A belt drive sits in a flat steel case at the foot of each leg of a motion platform. This cover closes the motor's end of the case from below. Positions are (from the leg's axis toward the motor, across), in mm.
- Case: 96 wide, ending at 147 with 6 mm corners. M4 threads at (45, ±41) and (142, ±22).
- A fork's round flange, 96 in diameter about the leg's axis, lies on the same face and carries the leg. It stays in place when the cover comes off.
- The motor's shaft is at (94.3, 0). A 24 mm hub on it turns and stands 5.5 out of the case, and the motor shifts 2 each way to tension the belt.
- The opening for the hub is closed by a domed snap-in plug, made for a 36 mm hole in 3 mm sheet.
- No load. 240 a year, indoors.

With no load to carry, the plug sets the thickness: 3 mm S235 sheet, laser-cut flat and blackened.

The hub stands out further than the sheet is thick, so the cover needs an opening there. At 36 mm it leaves 6 mm round the hub, and still 4 mm with the motor at either end of its adjustment.

Toward the leg the edge is an arc of 48.5 mm radius, half a millimetre clear of the fork's flange. The cover therefore drops straight off with the leg standing, and the belt can be looked at and its tension gauged. Elsewhere the outline follows the case, corners included, so no edge stands out to catch a cable.

Four 4.5 mm holes take the M4 screws. The inner pair sits in the two horns that reach round the flange, which holds their ends down.

The model, in FreeCAD:

```python
"""Case cover. Lies beside the leg yoke and carries no load: it comes off on the machine, to look at the belt and gauge its tension."""

import FreeCAD as App
import Part
from FreeCAD import Vector

CLEAR = {3: 3.4, 4: 4.5, 5: 5.5, 6: 6.6, 8: 9}
LEG_YOKE_FLANGE_D = 96
COVER_T = 3
COVER_GAP = 0.5
CASE_W = 96
CASE_END = 147
CASE_CORNER = 6
COVER_SCREWS = [(45, 41), (142, 22)]
PLUG_HOLE_D = 36
MOTOR_X = 94.34


def both_sides(points):
    """Points and their mirror images across the x axis, in order round the outline."""
    return [*points, *((x, -y) for x, y in reversed(points) if y)]


cover = Part.makeBox(CASE_END - CASE_W / 3, CASE_W, COVER_T, Vector(CASE_W / 3, -CASE_W / 2, 0))
corners = [e for e in cover.Edges if e.BoundBox.ZLength > COVER_T / 2 and abs(e.CenterOfMass.x - CASE_END) < 0.01]
cover = cover.makeFillet(CASE_CORNER, corners)

# Turned so that the seam of the cylinder lies clear of the cover
flange = Part.makeCylinder(LEG_YOKE_FLANGE_D / 2 + COVER_GAP, COVER_T).rotated(Vector(0, 0, 0), Vector(0, 0, 1), 180)
holes = [Part.makeCylinder(PLUG_HOLE_D / 2, COVER_T, Vector(MOTOR_X, 0, 0))]
for x, y in both_sides(COVER_SCREWS):
    holes.append(Part.makeCylinder(CLEAR[4] / 2, COVER_T, Vector(x, y, 0)))
cover = cover.cut([flange, *holes]).removeSplitter()

result = cover
Part.show(result)
```
